A hardened steel worm, single start, module 1 and 14 mm pitch diameter, runs at about 1,880 rpm in a small greased gear unit and must turn a 12 mm shaft, 25 mm away and square to it, at 52 rpm with up to 0.6 N m. The wheel on that shaft is held between rings 11 mm either side of the worm's axis, and turns in a 41 mm bore. It is put in along its own axis, past a worm that is already in place, and has to pass the shaft's bearing seat of 12.008 mm; ten are needed a year.

The speeds ask for 36:1, so the wheel has 36 teeth. Its pitch diameter is 36 mm, which with the worm's 14 gives the 25 mm centres. The tips reach 38 mm and clear the bore by 1.5 mm all round.

Against a hard, fast-sliding worm I choose phosphor bronze, turned from bar and hobbed. The teeth are cut straight through at the worm's lead angle of 4.1 degrees, with no throat. A throated rim could not pass the worm sideways; this one screws past it. The price is a smaller contact patch, which the load allows: 0.6 N m / 18 mm = 33 N on an 8 mm face.

The 20 mm hub is 22 mm long and fills the space between the rings. The bore is 12.03 mm, to slip over the bearing seat, and a 4 mm key passes the torque to the shaft.

The part in build123d (millimetres):

```python
"""Worm wheel. Hobbed straight through at the worm's lead angle, with no throat."""

from math import acos, atan2, cos, degrees, pi, radians, sin, tan
from build123d import *

RUN = 0.05  # play of the key in the hub's keyway, added to its width
SLIP = 0.03  # a keyed hub is bored over size to pass along a bearing's seat
EDGE = 0.4  # chamfer of turned edges
KEY_SEAT = {2: (1.2, 1.0), 4: (2.5, 1.8)}  # DIN 6885: depth in shaft and hub by width
PRESSURE_ANGLE = 20
WORM_MODULE, WORM_D, WORM_TEETH, WORM_BACKLASH, WORM_FACE = 1, 14, 36, 0.16, 8
LEAD_ANGLE = degrees(atan2(WORM_MODULE, WORM_D))
SHAFT_D, KEY_W = 12, 4
WORM_HUB_D = 20
WORM_HUB = 11


def polar(radius, angle, centre=(0, 0)):
    return centre[0] + radius * cos(radians(angle)), centre[1] + radius * sin(radians(angle))


def half_section(outside, inside=(), start=0.0, edge=EDGE):
    """Half section of a turned piece. Steps are (diameter, end) or (diameter, diameter, end) for a taper; outer corners are chamfered."""

    def run(steps):
        points, z = [], start
        for *diameters, end in steps:
            points += [(diameters[0] / 2, z), (diameters[-1] / 2, end)]
            z = end
        return points

    ring = run(outside) + run(inside or [(0, outside[-1][-1])])[::-1]
    ring = [Vector(p) for k, p in enumerate(ring) if p != ring[k - 1]]
    points = []
    for before, corner, after in zip(ring[-1:] + ring, ring, ring[1:] + ring[:1]):
        back, on = before - corner, after - corner
        sharp = corner.X > 0 and on.normalized().cross(back.normalized()).Z > 0.9
        cut = round(min(edge, 0.4 * back.length, 0.4 * on.length), 2)
        points += [corner + back.normalized() * cut, corner + on.normalized() * cut] if sharp and cut >= 0.15 else [corner]
    with BuildSketch(Plane.XZ) as section:
        Polygon(*points, align=None)
    return section.sketch


def slab(x0, x1, y0, y1, radius=0):
    with BuildSketch() as outline:
        with Locations(((x0 + x1) / 2, (y0 + y1) / 2)):
            RectangleRounded(x1 - x0, y1 - y0, radius) if radius else Rectangle(x1 - x0, y1 - y0)
    return outline.sketch


def teeth(module, count, backlash):
    """Involute gear outline with a tooth on +x."""
    pitch, angle = module * count / 2, radians(PRESSURE_ANGLE)
    base, tip, root = pitch * cos(angle), pitch + module, pitch - 1.25 * module

    def half(r):
        roll = acos(min(base / r, 1))
        return degrees((pi * module / 2 - backlash) / (2 * pitch) + tan(angle) - angle - tan(roll) + roll)

    radii = [root + (tip - root) * k / 5 for k in range(6)]
    with BuildSketch() as outline:
        with BuildLine():
            for middle in [360 * k / count for k in range(count)]:
                Spline([polar(r, middle - half(r)) for r in radii])
                CenterArc((0, 0), tip, middle - half(tip), 2 * half(tip))
                Spline([polar(r, middle + half(r)) for r in radii[::-1]])
                CenterArc((0, 0), root, middle + half(root), 360 / count - 2 * half(root))
        make_face()
    return outline.sketch


def keyway(bore, width=KEY_W, play=RUN):
    """DIN 6885 keyway, D10 wide, on the +x side of a bore."""
    return slab(0, bore / 2 + KEY_SEAT[width][1], -(width + play) / 2, (width + play) / 2)


twist = degrees(WORM_FACE * tan(radians(LEAD_ANGLE)) / (WORM_MODULE * WORM_TEETH / 2))
rim = (Location((0, 0, -WORM_FACE / 2), -twist / 2) * teeth(WORM_MODULE, WORM_TEETH, WORM_BACKLASH)).face()
with BuildPart() as wheel:
    add(Solid.extrude_linear_with_rotation(rim, (0, 0, -WORM_FACE / 2), (0, 0, WORM_FACE), twist))
    revolve(half_section([(WORM_HUB_D, WORM_HUB)], start=-WORM_HUB), Axis.Z)
    Hole((SHAFT_D + SLIP) / 2)
    extrude(keyway(SHAFT_D), WORM_HUB, both=True, mode=Mode.SUBTRACT)

result = wheel.part
```
